A parallel gripper holds a 25 mm bar between a notched finger and this one, which only has to press on the bar's side. With the bar gripped, the contact lies 12.8 mm from the gripper's middle plane and 34.4 mm beyond the jaw face, and the jaw must still be able to close by 1.3 mm. The jaw face has two M5 threads with 8 mm centring sleeves that stand out 2.3 mm; with the jaws shut they lie 18 and 34 mm from the middle plane. The jaw can press with up to 570 N at 8 bar, blanks are rough and wet with coolant, and the tips may reach 65 mm beyond the jaw face; 400 fingers a year.

Rough blanks rub on the gripping face, so the finger is milled from heat-treated 42CrMo4 and nickel plated against coolant. The face lies 11.5 mm from the middle with the jaws shut, which keeps the 1.3 mm of closing reserve. Above the contact it leans back slightly.

The finger is 25 mm thick and 47.5 mm long, and its back tapers from 28.5 mm at the root to 8.7 mm at the tip, as the bending moment falls. With 570 N at the bar, the finger as a whole bends at less than 10 MPa. Its thinnest spot at the contact is the 1.75 mm of steel between the gripping face and the front screw well; above it, where the face leans back from the bar, this wall thins to 0.95 mm at the tip.

Both screws go in from the tip through 9.5 mm wells and clamp 7 mm of steel. The wells would break out through the sloping back and leave thin edges, so slots open them cleanly to the rear. Chips can also leave the rear well there, as its slot reaches down to the screw's head; the front well stays closed up to 38 mm above the jaw face and must be cleaned out before its screw is turned. Seats 8 mm wide and 2.5 mm deep take the sleeves, so a changed finger returns to its place.

CAD program (build123d, mm):

```python
"""Tapered finger."""

from dataclasses import dataclass
from math import radians, tan
from build123d import *

UP = (0, 0, 1)
DOWN = (0, 0, -1)
REAM_STOCK, REAM_RUNOUT = 0.2, 0.6


@dataclass(frozen=True)
class Holes:
    """Like holes: their mouths, the way into the piece, and their sizes."""
    at: list
    way: tuple
    d: float
    depth: float
    through: bool = False
    reamed: bool = False
    thread: float = 0
    pitch: float = 0
    tap: float = 0
    seat: tuple = ()  # counterbore: diameter, depth
    sink: float = 0  # 90 degree countersink or lead-in: diameter
    pointed: bool = False  # the drill's 140 degree point lies open in another passage


GUIDE_L = 80
FINGER_SCREWS_X, SLEEVE_D, SLEEVE_SEAT = (18, 34), 8, 2.5  # jaw face: two M5, 16 apart, with 8 H7 centring seats
FINGER_T, FINGER_L, FINGER_ROOT, FINGER_SEAT = 25, 47.5, 12.5, 7
TAPERED_OUTLINE = [(11.5, 0), (GUIDE_L / 2, 0), (GUIDE_L / 2, FINGER_ROOT), (21, FINGER_L), (12.3, FINGER_L), (11.5, 35)]
FINGER_HOLES = Holes([(x, 0, 0) for x in FINGER_SCREWS_X], UP, 5.5, FINGER_SEAT + 1, seat=(SLEEVE_D, SLEEVE_SEAT))
FINGER_WELLS = Holes([(x, 0, FINGER_L) for x in FINGER_SCREWS_X], DOWN, 9.5, FINGER_L - FINGER_SEAT)
FINGER_SLOTS = list(zip(FINGER_SCREWS_X, (38, 11.5)))  # open each well to the finger's back down to this height


def drill(*tables):
    """Cuts tables of holes into the part that is being built."""
    for h in tables:
        with Locations(*[Plane(origin=p, z_dir=-Vector(h.way)) for p in h.at]):
            steps = [(h.d, h.depth), (h.thread, h.tap), h.seat or (0, 0)]
            if h.reamed and not h.through:
                steps.append((round(h.d - REAM_STOCK, 1), h.depth + REAM_RUNOUT))
            for d, depth in steps:
                if d:
                    Cylinder(d / 2, depth, align=(Align.CENTER, Align.CENTER, Align.MAX), mode=Mode.SUBTRACT)
            if h.pointed:
                with Locations(Pos(0, 0, -h.depth) * Rot(180, 0, 0)):
                    Cone(h.d / 2, 0, h.d / 2 * tan(radians(20)), align=(Align.CENTER, Align.CENTER, Align.MIN), mode=Mode.SUBTRACT)
            if h.sink:
                Cone(h.d / 2, h.sink / 2, (h.sink - h.d) / 2, align=(Align.CENTER, Align.CENTER, Align.MAX), mode=Mode.SUBTRACT)


def outline(points, plane=Plane.XY):
    """A closed sketch through these corners; a third number rounds its corner."""
    with BuildSketch(plane) as sketch:
        with BuildLine():
            Polyline(*[p[:2] for p in points], close=True)
        make_face()
        for x, y, radius in (p for p in points if len(p) > 2):
            fillet(sketch.vertices().sort_by_distance((x, y))[0], radius)
    return sketch.sketch


side = TAPERED_OUTLINE

with BuildPart() as part:
    extrude(outline(side, Plane.XZ), FINGER_T / 2, both=True)
    drill(FINGER_HOLES, FINGER_WELLS)
    with Locations(*[(x, 0, floor) for x, floor in FINGER_SLOTS]):
        Box(FINGER_T, FINGER_WELLS.d, FINGER_L, align=(Align.MIN, Align.CENTER, Align.MIN), mode=Mode.SUBTRACT)

result = part.part
```
